The arm of a hobby servo turns 0.3 N m of stall torque into a pull on a ball link, and 50,000 are needed a year. It fits a 25-tooth spline of 5.9 mm outer and 5.35 mm root diameter that begins at z=0 and is 3 mm long, on a shaft that ends at z=3.6 and takes a 2.2 mm screw with a head 4.2 mm across and 1.8 mm high. One ball link at a time attaches to it, with an M2.5 or M3 thread and a lock nut, the outer place at least 17 mm from the axis; the servo's roof lies below at z=-0.6, and nothing may stand above z=8.9.

Lock nuts under the arm need height, so the arm is a 2 mm plate whose underside is at z=3.6. That leaves 4.2 mm above the roof. The link holes are at 15.5 and 19.5 mm.

Aluminium 6061-T6, milled from flat bar, gives firm serrations in a hub only 10.8 mm across. At stall the outer link pulls 0.3 / 0.0195 = 15 N. Beside the hub the arm is 9.7 mm wide, and 15.4 N x 14.1 mm / 31 mm³ is 7 MPa, so it can taper to a 3.1 mm tip radius.

The spline is broached, and a groove 6.2 mm across at the end of the serrations lets the chips break off. The socket's floor, at z=3.6, lands on the shaft's end, so the screw clamps metal against the shaft through a 0.8 mm web. Its head sinks flush into a 5 mm recess, and the whole arm is 6.2 mm high.

CAD program (FreeCAD, mm):

```python
"""Horn."""

import math
import FreeCAD as App
import Part
from FreeCAD import Vector

HORN_SCREW_HEAD_H = 1.8
SPLINE_TEETH, SPLINE_D, SPLINE_ROOT_D, SPLINE_PLAY = 25, 5.9, 5.35, 0.05
SPLINE_L, SPLINE_NOSE = 3, 0.6
HUB_D, HUB_FILLET, HUB_CHAMFER = 10.8, 1, 0.3
HEAD_R = HUB_D / 2 + 0.05  # the arm's round end stands just proud of the hub
ARM_Z, ARM_T = 3.6, 2
BEVEL_R, BEVEL_H, BEVEL_ANGLE = 5.3, 0.6, 30
HORN_H = ARM_Z + ARM_T + BEVEL_H
REACH, TIP_R = 19.5, 3.1
LINK_HOLES = [(15.5, 2.5, 0.45), (REACH, 3, 0.5)]  # radius, thread and pitch: M2.5 and M3 for ball links with lock nuts
HORN_HOLE_D, HORN_RECESS_D, SOCKET_LEAD_IN = 2.4, 5, 0.4
RELIEF_D = 6.2  # groove at the end of the serrations, into which the broach breaks its chips
HORN_SEAT_Z = HORN_H - HORN_SCREW_HEAD_H


def tan(degrees):
    return math.tan(math.radians(degrees))


def polar(radius, angle):
    return radius * math.cos(angle), radius * math.sin(angle)


def spline_points(play=0.0):
    """Corners of the 25-tooth serration; play is added on the diameter."""
    tip, root, pitch = (SPLINE_D + play) / 2, (SPLINE_ROOT_D + play) / 2 + 0.01, 2 * math.pi / SPLINE_TEETH
    corners = [(root, -0.4), (tip, -0.1), (tip, 0.1), (root, 0.4)]
    return [polar(r, (k + part) * pitch) for k in range(SPLINE_TEETH) for r, part in corners]


def horn_flank():
    """Where the arm's straight flank touches the hub and the tip, on the +Y side; the arm points to -X."""
    lean = math.asin((HEAD_R - TIP_R) / REACH)
    x, y = polar(TIP_R, math.pi / 2 + lean)
    return polar(HEAD_R, math.pi / 2 + lean), (x - REACH, y)


hub, rim = HUB_D / 2, REACH + TIP_R + 1
(hub_x, hub_y), (tip_x, tip_y) = horn_flank()

# hub, arm plate and bevelled crown, as a disc
fillet_start = Vector(hub, 0, ARM_Z - HUB_FILLET)
fillet_end = Vector(hub + HUB_FILLET, 0, ARM_Z)
fillet_x, fillet_z = polar(HUB_FILLET, math.radians(135))
fillet_mid = Vector(hub + HUB_FILLET + fillet_x, 0, ARM_Z - HUB_FILLET + fillet_z)
section = Part.makePolygon([
    fillet_end,
    Vector(rim, 0, ARM_Z),
    Vector(rim, 0, ARM_Z + ARM_T),
    Vector(BEVEL_R, 0, ARM_Z + ARM_T),
    Vector(BEVEL_R - BEVEL_H / tan(BEVEL_ANGLE), 0, HORN_H),
    Vector(0, 0, HORN_H),
    Vector(0, 0, 0),
    Vector(hub - HUB_CHAMFER, 0, 0),
    Vector(hub, 0, HUB_CHAMFER),
    fillet_start,
])
fillet_arc = Part.Arc(fillet_start, fillet_mid, fillet_end).toShape()
disc = Part.Face(Part.Wire([fillet_arc] + section.Edges)).revolve(Vector(0, 0, 0), Vector(0, 0, 1), 360)

# outline of the arm
hub_low, hub_high = Vector(hub_x, -hub_y, 0), Vector(hub_x, hub_y, 0)
tip_low, tip_high = Vector(tip_x, -tip_y, 0), Vector(tip_x, tip_y, 0)
outline = Part.Wire([
    Part.Arc(hub_low, Vector(HEAD_R, 0, 0), hub_high).toShape(),
    Part.LineSegment(hub_high, tip_high).toShape(),
    Part.Arc(tip_high, Vector(-REACH - TIP_R, 0, 0), tip_low).toShape(),
    Part.LineSegment(tip_low, hub_low).toShape(),
])
horn = disc.common(Part.Face(outline).extrude(Vector(0, 0, HORN_H)))

# socket for the 25-tooth spline; its serrations run out into a relief groove
socket_r = (SPLINE_ROOT_D + SPLINE_PLAY) / 2
horn = horn.cut(Part.makeCone(socket_r + SOCKET_LEAD_IN, socket_r, SOCKET_LEAD_IN))
points = [Vector(x, y, 0) for x, y in spline_points(SPLINE_PLAY)]
serration = Part.Face(Part.makePolygon(points + points[:1]))
horn = horn.cut(serration.extrude(Vector(0, 0, SPLINE_L)))
horn = horn.cut(Part.makeCylinder(RELIEF_D / 2, SPLINE_NOSE, Vector(0, 0, SPLINE_L)))

horn = horn.cut(Part.makeCylinder(HORN_HOLE_D / 2, HORN_H))
horn = horn.cut(Part.makeCylinder(HORN_RECESS_D / 2, HORN_H - HORN_SEAT_Z, Vector(0, 0, HORN_SEAT_Z)))
for radius, thread, _ in LINK_HOLES:
    horn = horn.cut(Part.makeCylinder(thread / 2, HORN_H, Vector(-radius, 0, 0)))

result = horn.removeSplitter()
Part.show(result)
```
